This is the base plate of a small indoor robot car that weighs up to 1 kg loaded. Positions are from the car's centre, x forward, y left.
- Four drives stand on it, each on a foot with two M3 screws 8 mm apart along x, centred at x ±64.6, y ±26.6. Each must stay square within 1°.
- Tyres of 67 mm turn about x ±44; their inner faces are at y ±52.
- Six M3 standoffs carry an upper deck: x ±89, y ±53 and x 0, y ±54.5.
- A motor driver board stands on four M3 studs, 37 mm square, at the centre.
- Three line sensors stand on it, each with an M3 screw at x 104, 16 mm apart. They look down ahead of x 122, and pupils should be able to shift them sideways.
- A radio board of 34 × 16 mm lies at x -68.
- 2,000 a year.

Everything here is a flat pattern of holes, so I laser cut it from 3 mm plywood, with no tool to pay off.

The plate is 100 mm wide between the wheels, 2 mm clear of each tyre. It widens again beyond them to reach the end standoffs. The middle standoffs need tabs, 10.5 mm wide, in the 21 mm gap between front and rear tyres. The ends are arcs, and the front one stops at x 116, behind the sensors' view.

Ordinary screw holes are 3.4 mm. Under the drives that would allow 0.4/8, about 3° of twist. So each foot gets one hole of 2.9 mm to locate it and a slot of 3.6 × 2.9 mm to clock it, and the screws turn in snugly. At 3.1 mm they would pass freely, and 0.1/8 is 0.7° with a full 3 mm screw. But an M3 screw may measure only 2.87 mm, and 0.23/8 is 1.6°, over the 1° allowed. At 2.9 mm, even cut 0.1 mm too wide, the hole and the slot allow 0.13/8, or 0.9°.

Seven 5 mm holes at 8 mm pitch cross each end, so a line sensor can move in 8 mm steps. Two small slots, 18 mm apart, pass a cable tie over the radio.

CAD program (CadQuery, mm):

```python
"""Lower deck."""

import cadquery as cq

PLY = 3
DECK_LENGTH, DECK_WAIST, DECK_END_R = 232, 100, 77
EAR_X, EAR_R = 85, 1.5
TAB_WIDTH, TAB_SPAN = 10.5, 137
POSTS = [(x, y) for x in (89, -89) for y in (53, -53)] + [(0, 54.5), (0, -54.5)]
ROW_X, ROW_PITCH, ROW_COUNT, ROW_D = 104, 8, 7, 5
LOWER_SPARES = [(64.5, 9.5), (64.5, -9.5)]
M3_CLEAR = 3.4
AXLE_X = 44
MOTOR_Y = 38.5
BOX_W = 18.8
MOUNT_X = 20.6
BRACKET_T = 5
FOOT_PITCH = 8
FOOT_HOLE, FOOT_SLOT = 2.9, 3.6  # a snug hole locates each drive and a slot clocks it within 0.9 degrees on the thinnest M3 screw, even cut 0.1 too wide
BRACKET_Y = MOTOR_Y - (BOX_W + BRACKET_T) / 2
CORNERS = [("front right", 1, -1, 260), ("front left", 1, 1, 80), ("rear left", -1, 1, 210), ("rear right", -1, -1, 250)]
PITCH = 2.54
DRIVER_HOLE_PITCH = 37
RADIO_X = -68
RADIO_W = 16
RADIO_TIE_X = 4


def grid(columns, rows=1, at=(0, 0), pitch=PITCH):
    """The places of a grid of holes, column by column."""
    return [(at[0] + (c - (columns - 1) / 2) * pitch, at[1] + (r - (rows - 1) / 2) * pitch) for c in range(columns) for r in range(rows)]


DRIVER_HOLES = grid(2, 2, pitch=DRIVER_HOLE_PITCH)
BRACKET_FEET = [spot for _, fore, left, _ in CORNERS for spot in grid(2, at=(fore * (AXLE_X + MOUNT_X), left * BRACKET_Y), pitch=FOOT_PITCH)]


def deck_blank():
    tab = cq.Workplane("XY").slot2D(TAB_SPAN, TAB_WIDTH, 90).extrude(PLY)
    return (
        cq.Workplane("XY")
        .slot2D(DECK_LENGTH, 2 * DECK_END_R)
        .extrude(PLY)
        .pushPoints([(0, DECK_WAIST), (0, -DECK_WAIST)])
        .rect(2 * EAR_X, DECK_WAIST)
        .extrude(PLY, combine="cut")
        .edges("|Z")
        .filter(lambda e: abs(e.Center().y) > DECK_WAIST / 2 + 1)
        .fillet(EAR_R)
        .union(tab)
        .pushPoints(POSTS)
        .circle(M3_CLEAR / 2)
        .extrude(PLY, combine="cut")
        .cut(cq.Workplane("XY").rarray(2 * ROW_X, ROW_PITCH, 2, ROW_COUNT).circle(ROW_D / 2).extrude(PLY))
    )


deck = (
    deck_blank()
    .pushPoints(LOWER_SPARES + DRIVER_HOLES)
    .circle(M3_CLEAR / 2)
    .extrude(PLY, combine="cut")
    .pushPoints(BRACKET_FEET[::2])
    .circle(FOOT_HOLE / 2)
    .extrude(PLY, combine="cut")
    .pushPoints(BRACKET_FEET[1::2])
    .slot2D(FOOT_SLOT, FOOT_HOLE)
    .extrude(PLY, combine="cut")
    .pushPoints(grid(1, 2, (RADIO_X + RADIO_TIE_X, 0), pitch=RADIO_W + 2))
    .rect(4, 3)
    .extrude(PLY, combine="cut")
)

result = deck
```
